The control panel on top of an incubator needs a bracket, which must also keep spills on the roof out of the electronics. Datum: the underside of the 1.2 mm deck sheet, at the case front, on the centre line.

- Deck screws, 4.2 mm: x = -230, 0 and 230, 22 mm back; x = ±300, 43 mm back.
- The plastic panel is 327 mm to each side inside. Its four screw posts end 50 mm ahead, at x = ±240, 22 and 94 mm up.
- A 14 mm gap separates the panel's top from the roof cover behind it. Foam tapes, 3 and 4.8 mm thick, must seal under both, at 117 and 118.8 mm up.
- A mains switch snaps into a 22 x 30 mm hole on the left, 31 mm ahead and 58 mm up.
- A cable passes at x = -85, 33 mm up.
- Earthed. Load: 100 N of leaning, 86 mm ahead.
- 3,000 a year.

Water will enter the gap between panel and cover, so I make its floor one unbroken strip. The top face, 115 mm up, runs from 50 mm ahead to 12 mm behind the front and carries both tapes. It squeezes them by about 30% and 20%. The ends fold down from this strip, so it has no seam where water collects.

The part is 1.2 mm DC01, laser-cut, folded and powder-coated. Steel gives the switch a firm edge and takes an earth stud. The front face carries the panel's screws and a 40 x 30 mm cable hole, and a lower flange takes the three front deck screws.

Leaning is the load that matters. The end walls, 648 mm apart over their outsides, run back to feet at the 43 mm screws. If those two held alone, they would carry 100 x 86 / 43 = 200 N, or 100 N each. The walls also brace the front face against a push.

The part in FreeCAD (millimetres):

```python
"""Drawer front. The wings fold down from the top, so the gutter has no seam, and their feet brace the bezel."""

import math

import FreeCAD as App
import Part
from FreeCAD import Vector

T = 1.2
CLEAR = 4.5
KEYPAD_Z = 55
DISPLAY_PLUG = (-85, -22)
DRAWER_HALF, DRAWER_Y, DRAWER_TOP, DRAWER_BACK = 324, -50, 115, 12
DRAWER_FOOT, DRAWER_FOOT_W = (300, 43), 18
DRAWER_SCREWS = [(x, 22) for x in (-230, 0, 230)] + [(s * DRAWER_FOOT[0], DRAWER_FOOT[1]) for s in (-1, 1)]
BEZEL_SCREWS = [(x, z) for x in (-240, 240) for z in (22, 94)]
SWITCH, SWITCH_W, SWITCH_H = (-31, 58), 22, 30
DRAWER_EARTH = (-225, -25)
REACH = 3


def rounded(points, r):
    """Edges along a line of points, with its square corners rounded."""
    edges, start = [], points[0]
    for before, p, after in zip(points, points[1:], points[2:]):
        a, b = (p - before).normalize(), (after - p).normalize()
        middle = p + (b - a) * (r * (1 - math.sqrt(0.5)))
        edges.append(Part.LineSegment(start, p - a * r).toShape())
        edges.append(Part.Arc(p - a * r, middle, p + b * r).toShape())
        start = p + b * r
    return edges + [Part.LineSegment(start, points[-1]).toShape()]


def fold(corners, t, along):
    """Sheet along a line of outside corners, bent square at a radius of t, and extruded along a vector."""
    outer = [Vector(*c) for c in corners]
    ways = [(b - a).normalize() for a, b in zip(outer, outer[1:])]
    normal = ways[0].cross(ways[1])
    inward = [normal.cross(way) * t for way in ways]
    inner = [p + a + b for p, a, b in zip(outer, [Vector()] + inward, inward + [Vector()])]
    edges = rounded(outer, 2 * t)
    edges.append(Part.LineSegment(outer[-1], inner[-1]).toShape())
    edges += rounded(inner[::-1], t)
    edges.append(Part.LineSegment(inner[0], outer[0]).toShape())
    return Part.Face(Part.Wire(edges)).extrude(along)


def drill(spots, d, way):
    """Cutters for a hole of that diameter at each spot, to reach on both sides of it."""
    return [Part.makeCylinder(d / 2, 2 * REACH, Vector(*spot) - way * REACH, way) for spot in spots]


def block(x0, x1, y0, y1, z0, z1):
    return Part.makeBox(abs(x1 - x0), abs(y1 - y0), abs(z1 - z0), Vector(min(x0, x1), min(y0, y1), min(z0, z1)))


x, near, far = DRAWER_HALF, DRAWER_FOOT[1] - DRAWER_FOOT_W / 2, DRAWER_FOOT[1] + DRAWER_FOOT_W / 2
left = 2 * T - x
front = fold(
    [(left, 32, T), (left, DRAWER_Y, T), (left, DRAWER_Y, DRAWER_TOP), (left, DRAWER_BACK, DRAWER_TOP)],
    T,
    Vector(-2 * left, 0, 0),
)
wings = fold(
    [(px, DRAWER_BACK, pz) for px, pz in ((-x, 3 * T), (-x, DRAWER_TOP), (x, DRAWER_TOP), (x, 3 * T))],
    T,
    Vector(0, DRAWER_Y + 2 * T - DRAWER_BACK, 0),
)
sheets = [wings]
for s in (-1, 1):
    sheets.append(block(s * x, s * (x - T), DRAWER_BACK, far, 3 * T, 80))
    foot = [(s * x, near, 20), (s * x, near, T), (s * (DRAWER_FOOT[0] - 8), near, T)]
    sheets.append(fold(foot, T, Vector(0, far - near, 0)))
part = front.multiFuse(sheets).removeSplitter()

cuts = drill([(px, py, T) for px, py in DRAWER_SCREWS], CLEAR, Vector(0, 0, 1))
cuts += drill([(DRAWER_EARTH[0], DRAWER_EARTH[1], T)], 4, Vector(0, 0, 1))
cuts += drill([(px, DRAWER_Y, pz) for px, pz in BEZEL_SCREWS], 4, Vector(0, 1, 0))

px, pz = DISPLAY_PLUG[0], DISPLAY_PLUG[1] + KEYPAD_Z
plug = block(px - 20, px + 20, DRAWER_Y - REACH, DRAWER_Y + REACH, pz - 15, pz + 15)
cuts.append(plug.makeFillet(5, [e for e in plug.Edges if abs(e.Length - 2 * REACH) < 0.001]))

py, pz = SWITCH
cuts.append(block(-x - REACH, -x + REACH, py - SWITCH_W / 2, py + SWITCH_W / 2, pz - SWITCH_H / 2, pz + SWITCH_H / 2))

result = part.cut(cuts)
Part.show(result)
```
